A forklift's attachment slides sideways on two horizontal carriage bars, pushed by a hydraulic cylinder that lies between them. We need the fixed point for the barrel. Taking the cylinder's axis as datum, the bars' facing edges are 100 mm below and 107 above it, and the bars reach from 15 behind it to 25 in front. The attachment slides past 30 in front. The barrel is 50 across and ends in an M16 stud with a nut. It pushes with up to 19 kN. A position sensor's wire also has to be hooked on, 62 above the axis. Indoor use; 30 a year.

The shortest path for the force is a plate welded upright between the two bars, square to the cylinder. I laser cut it from 20 mm S355, 207 high to fill the gap. It is flush with the bars in front, so the attachment passes 5 mm away.

Behind, it widens from 40 to 50 at the cylinder, which backs the barrel's whole end face. A 17.5 hole passes the stud, and a 5 mm hole, 62 higher, takes the sensor's wire. The small one is drilled, since a laser doesn't cut 5 mm holes cleanly through 20 mm plate.

I check it as a beam held at both ends by its welds: 19 kN x 207 / 8 = 492 N m. At the stud's hole 32.5 mm of width are left, and 32.5 x 20²/6 gives 2,167 mm³, so 227 MPa. That is high for a bracket but well under the yield of S355, and the full push only comes when the slide jams.

The part in build123d (millimetres):

```python
"""Shift anchor, drawn lying flat: from the cylinder's axis, x runs forward and y up."""

from build123d import *

PLATE = 20
FACE_X = 1540
BAR_T = 40
BAR_H = 100
BAR_LOW = 400
BAR_SPAN = 407
BAR_REAR, BAR_TOP = FACE_X - BAR_T, BAR_LOW + BAR_SPAN
SHIFT_X = 1515
SHIFT_ENCODER_AT = (-95, 662)
SHIFT_D = 50
CLAMP_Z = 600
CUT = Mode.SUBTRACT


def holes(d, points, about=(0, 0)):
    with Locations(*[(x + about[0], y + about[1]) for x, y in points]):
        Circle(d / 2, mode=CUT)


def outline(corners):
    """A sketch through corners (x, y) or (x, y, radius)."""
    with BuildSketch() as shape:
        Polygon(*[c[:2] for c in corners], align=None)
        for x, y, r in (c for c in corners if len(c) == 3):
            fillet(shape.vertices().sort_by_distance((x, y, 0))[0], r)
    return shape.sketch


with BuildPart() as part:
    rear, front, low, top = BAR_REAR - SHIFT_X, FACE_X - SHIFT_X, BAR_LOW + BAR_H - CLAMP_Z, BAR_TOP - BAR_H - CLAMP_Z
    with BuildSketch():
        add(outline([(rear, low), (front, low), (front, top), (rear, top), (-SHIFT_D / 2, 25), (-SHIFT_D / 2, -25)]))
        holes(17.5, [(0, 0)])
        holes(5, [(0, SHIFT_ENCODER_AT[1] - CLAMP_Z)])  # takes the end of the encoder's wire
    extrude(amount=PLATE)

result = part.part
```
